A steering actuator is hinged at both ends, once to the vehicle's frame and once to a steering arm. The same pin serves at either end.

- Each end of the actuator is a fork, 24 mm high over both cheeks, with an upright hole of 10 mm.
- An 8 mm steel plate with a reamed 10 mm hole sits between the cheeks.
- The actuator pushes and pulls with up to 2.5 kN while the joint swings slowly by up to 39 degrees either way.
- Vertical play in the fork should be adjustable at assembly.
- The pin has to come out for service, and must not drop out if its retainer is lost.
- Rain, mud and road dirt reach it.
- 160 pins a year.

Strength is no problem here: 2.5 kN in double shear on a 9.94 mm shank is 16 MPa, and the plate bears on it with about 31 MPa. I still choose C45 over mild steel, because the shank rubs in the plate's hole under that pressure.

The pin goes in from above. Its head, 16 across and 3 thick, rests on the fork, so gravity holds the pin even without its circlip. Between the head and the circlip's groove there are 24.5 mm, which is the fork's 24 plus 0.5 for a shim that is chosen at assembly. The groove is 9.6 across and 1.1 wide for a standard 10 mm circlip, with 2.9 mm of shank below it.

The shank has 0.06 mm of play in the hole, enough to turn and to pull out. It is one turning job from bar, with a chamfered tip for entry, and is blackened. Blackening alone hardly stops rust, which would seize the pin in its holes, so it goes in with water-resistant grease on the whole shank, renewed at each service.

The part in build123d (millimetres):

```python
"""Actuator pin."""

from collections import namedtuple
from build123d import *

RUN = 0.06
CLIP_PLAY = 0.5
PIN_D = 10
FORK_H = 24
Round = namedtuple("Round", "outside bore grooves", defaults=((), ()))  # (diameter, z) along z; grooves: (diameter, z, width)


def lands(*steps, edge=0.5, bore=False):
    """A turned profile from (diameter, length) or (diameter, length, chamfer); each corner that stands out is chamfered."""
    points, z, way = [], 0, 1 if bore else -1
    for k, (d, length, *own) in enumerate(steps):
        c = own[0] if own else edge
        first, last = (d > 0 and c > 0 and (not 0 <= n < len(steps) or (steps[n][0] - d) * way > 2 * c) for n in (k - 1, k + 1))
        points += [(d + 2 * c * way, z), (d, z + c)] if first else [(d, z)]
        z += length
        points += [(d, z - c), (d + 2 * c * way, z)] if last else [(d, z)]
    return points


def turned(shape):
    """Revolves a Round about z, and cuts its grooves."""
    inside = shape.bore or [(0, shape.outside[0][1]), (0, shape.outside[-1][1])]
    revolve(Face(Wire.make_polygon([(d / 2, 0, z) for d, z in (*shape.outside, *inside[::-1])])), Axis.Z)
    for d, z, width in shape.grooves:
        top = max(a[0] for a, b in zip(shape.outside, shape.outside[1:]) if a[1] < z + width / 2 <= b[1])
        wall_d = max((a[0] for a, b in zip(inside, inside[1:]) if a[1] < z + width / 2 <= b[1]), default=0)
        other = wall_d - 1 if d - wall_d < top - d else top + 1
        revolve(Face(Wire.make_polygon([(d / 2, 0, z), (other / 2, 0, z), (other / 2, 0, z + width), (d / 2, 0, z + width)])), Axis.Z, mode=Mode.SUBTRACT)


ACTUATOR_PIN = Round(lands((PIN_D - RUN, FORK_H + CLIP_PLAY + 4), (16, 3)), grooves=[(9.6, 2.9, 1.1)])

with BuildPart() as pin:
    turned(ACTUATOR_PIN)

result = pin.part
```
